Where the cabinet's cable plugs into a robot, a box on the foot plate holds the socket and a battery circuit. Origin: the foot's top on the robot's axis; x forward, z up.

- Socket: centred at (−124, 0, 48), facing back and 16° upward; cutout 86 × 35 mm, four M4 on 103 × 32 mm. Its hood ends 134 mm out and may be pulled with 200 N.
- Cables leave forward through a grommet for a 50 mm hole, 40 mm up, ahead of x = −20.
- Two 4 mm end plates close the sides, 124 mm over both.
- The lid's underside is at z = 91; its 5 mm foam should be squeezed to 3.4 mm.
- Threads in the foot: M5 at (−21, ±50) and (−95, ±14), M4 earth at (−38, −16).
- Battery: two M3 at (−96, −40) and (−28, −40).
- Board: four 4.2 mm press-in posts on 62 × 26 mm about (−68, 38).
- Dust and spatter around it; 400 a year.

One strip of 4 mm S235, laser cut and bent twice, makes the rear wall, floor and front wall. The end plates are then welded on, so no corner has to be folded shut. The strip is 116 mm wide, which with two 4 mm plates gives the 124 mm.

The rear wall leans forward by 16°, which turns the socket upward as asked. Four millimetres is enough to tap the M4 threads directly. A 200 N pull across the hood's end loads each screw with about 200 × 134 / 32 / 2 = 420 N.

All walls end 87.6 mm above the foot, which leaves the lid's foam its 3.4 mm. The front wall stands at x = −8 and has the 50 mm grommet hole. Both bends have a 4 mm inside radius, equal to the sheet.

The floor's holes match the threads and posts listed. Every screw in the floor goes in from above, with the lid off. The two M5 holes at x = −21 can't be laser cut with the rest: their edges lie only 2.25 mm from the front bend, which would pull them oval. They are drilled to 5.5 mm after bending, and from below, because the front wall stands only 9 mm from their axes and would be in a drill chuck's way.

The part in CadQuery (millimetres):

```python
"""Connector box. The foot's top is at z = 50."""

import math
import cadquery as cq


def corners(length, width, x=0, y=0):
    return [(x + i * length / 2, y + j * width / 2) for i, j in ((1, 1), (-1, 1), (-1, -1), (1, -1))]


def mirrored(half):
    """A closed outline from its half above the x axis."""
    return [*half, *((x, -y) for x, y in reversed(half) if y)]


CLEARANCE = {3: 3.4, 4: 4.5, 5: 5.5, 6: 6.6, 8: 9, 10: 11, 12: 13.5, 16: 17.5}

PLATE, FOOT_Z = 15, 35  # the foot's thickness, and the height of its underside
FOOT_TOP = FOOT_Z + PLATE
BOX_SHEET = 4
SHEET_BEND = 1
BOX_REAR, BOX_FRONT, BOX_WIDTH, BOX_HEIGHT, BOX_SLANT = -138, -8, 124, 91, 16
SLANT = math.radians(BOX_SLANT)
BOX_FACE = cq.Plane(
    origin=(BOX_REAR + 50 * math.sin(SLANT), 0, FOOT_TOP + 50 * math.cos(SLANT)),  # the middle of the connector
    xDir=(0, 1, 0),
    normal=(-math.cos(SLANT), 0, math.sin(SLANT)),
)
BOX_PORT = (50, FOOT_TOP + 40)  # diameter and height of the harness's way out
TRAY_WIDTH = BOX_WIDTH - 2 * BOX_SHEET  # between the two cheeks that are welded on
LID_FOAM = (5, 3.4)
BOX_RIM = FOOT_TOP + BOX_HEIGHT - LID_FOAM[1]
CONNECTOR_CUTOUT = (86, 35)  # heavy-duty connector, size 16B
BOARD_AT, BOARD_HOLES = (-68, 38), (62, 26)
BATTERY_AT = (-62, -40)
BOX_BOLTS = mirrored([(-21, 50), (-95, 14)])  # the two holes at x = -21 are drilled after bending, from below
CONNECTOR_BOLTS = corners(103, 32)
BATTERY_BOLTS = [(BATTERY_AT[0] + x, BATTERY_AT[1]) for x in (-34, 34)]
BOX_LUG = (-38, -16)  # earths box and pedestal
STANDOFF_HOLES = corners(*BOARD_HOLES, *BOARD_AT)


def box_profile():
    floor = FOOT_TOP + BOX_SHEET
    rear = BOX_REAR + BOX_SHEET / math.tan(math.radians(45 - BOX_SLANT / 2))
    top = BOX_REAR + (BOX_RIM - FOOT_TOP) * math.tan(SLANT)  # the slanted wall ends with its outer edge on the rim
    return [
        (BOX_REAR, FOOT_TOP),
        (BOX_FRONT, FOOT_TOP),
        (BOX_FRONT, BOX_RIM),
        (BOX_FRONT - BOX_SHEET, BOX_RIM),
        (BOX_FRONT - BOX_SHEET, floor),
        (rear, floor),
        (top + BOX_SHEET * math.cos(SLANT), BOX_RIM - BOX_SHEET * math.sin(SLANT)),
        (top, BOX_RIM),
    ]


# Bent sheet
box = cq.Workplane("XZ").polyline(box_profile()).close().extrude(TRAY_WIDTH / 2, both=True)
box = box.faces("<Z").edges("|Y").fillet((SHEET_BEND + 1) * BOX_SHEET)
box = (
    box.edges("|Y")
    .edges(cq.selectors.BoxSelector(
        (BOX_REAR, -1, FOOT_TOP + BOX_SHEET - 1),
        (BOX_FRONT, 1, FOOT_TOP + BOX_SHEET + 1),
    ))
    .fillet(SHEET_BEND * BOX_SHEET)
)

# Connector's cutout and tapped holes
cutout = cq.Sketch().rect(*CONNECTOR_CUTOUT).vertices().fillet(3)
box = box.cut(cq.Workplane(BOX_FACE).placeSketch(cutout).extrude(-BOX_SHEET))
box = box.cut(cq.Workplane(BOX_FACE).pushPoints(CONNECTOR_BOLTS).circle(4 / 2).extrude(-BOX_SHEET))

# Harness's way out
box = box.cut(
    cq.Workplane("YZ", origin=(BOX_FRONT, 0, BOX_PORT[1])).circle(BOX_PORT[0] / 2).extrude(-BOX_SHEET)
)

# Holes in the floor
for spots, diameter in (
    (BOX_BOLTS, CLEARANCE[5]),
    (BATTERY_BOLTS, CLEARANCE[3]),
    ([BOX_LUG], CLEARANCE[4]),
    (STANDOFF_HOLES, 4.2),
):
    box = box.cut(
        cq.Workplane("XY", origin=(0, 0, FOOT_TOP)).pushPoints(spots).circle(diameter / 2).extrude(BOX_SHEET)
    )

result = box
```
